A worn AGV tyre is exchanged together with this part, which links a polyurethane tread to the wheel's hub and carries 9.8 kN, 2.5 kN sideways at the floor and up to 288 N·m when braked. The tread is Ø230 outside, Ø190 inside and 68 mm wide, and is cast on; the hub offers a Ø137.94 pilot, a Ø168 flange whose face lies 8 mm to one side of the wheel's middle, and eight M8 threads on Ø153, with screws of Ø13 head driven from the opposite side. It works on dry, dusty floors, and 400 a year go into new units.

As a wearing part's backing it should be cheap, so I turn it from thick S355 tube; only the eight holes need drilling.

The section is a T. A band from Ø172 to Ø190, 9 mm thick and 68 mm wide, backs the whole tread. A 16 mm web in the middle carries it to the hub, so the wheel load passes through the web without a steady offset.

The Ø138 bore slides over the pilot with 0.06 mm of play. Ø9 holes take the M8 screws. Their heads reach out to Ø166, which leaves 3 mm to the band all round, and they stay within the rim's width.

Braking asks 288/0.0765 = 3.8 kN of the screw circle, 0.5 kN for each screw, which clamping friction can carry.

The part in OpenSCAD (millimetres):

```openscad
// Wheel rim.

$fn = 96;

WHEEL_W = 68;
LEAD = 0.5;  // lead-in chamfer of seats and spigots
EDGE = 1;    // chamfer of the band's corners
CLEAR_M8 = 9;
RIM_OD = 190;
RIM_BAND = 172;
WEB_HALF = 8;
HUB_D = 138;
WHEEL_PCD = 153;
WHEEL_SCREWS = 8;
eps = 0.01;

// Half section as points (radius, z)
module rim_section() {
    hub = HUB_D / 2;
    band = RIM_BAND / 2;
    outer = RIM_OD / 2;
    side = WHEEL_W / 2;

    polygon([
        [hub, -WEB_HALF + LEAD], [hub + LEAD, -WEB_HALF],
        [band - EDGE, -WEB_HALF], [band, -WEB_HALF - EDGE],
        [band, -side + EDGE], [band + EDGE, -side],
        [outer, -side],
        [outer, side],
        [band + EDGE, side], [band, side - EDGE],
        [band, WEB_HALF + EDGE], [band - EDGE, WEB_HALF],
        [hub + LEAD, WEB_HALF], [hub, WEB_HALF - LEAD]
    ]);
}

module wheel_screw_holes() {
    for (k = [0 : WHEEL_SCREWS - 1])
        rotate([0, 0, 360 * k / WHEEL_SCREWS])
            translate([WHEEL_PCD / 2, 0, 0])
                cylinder(d = CLEAR_M8, h = 2 * (WEB_HALF + eps), center = true);
}

difference() {
    rotate_extrude($fn = 288) rim_section();
    wheel_screw_holes();
}
```
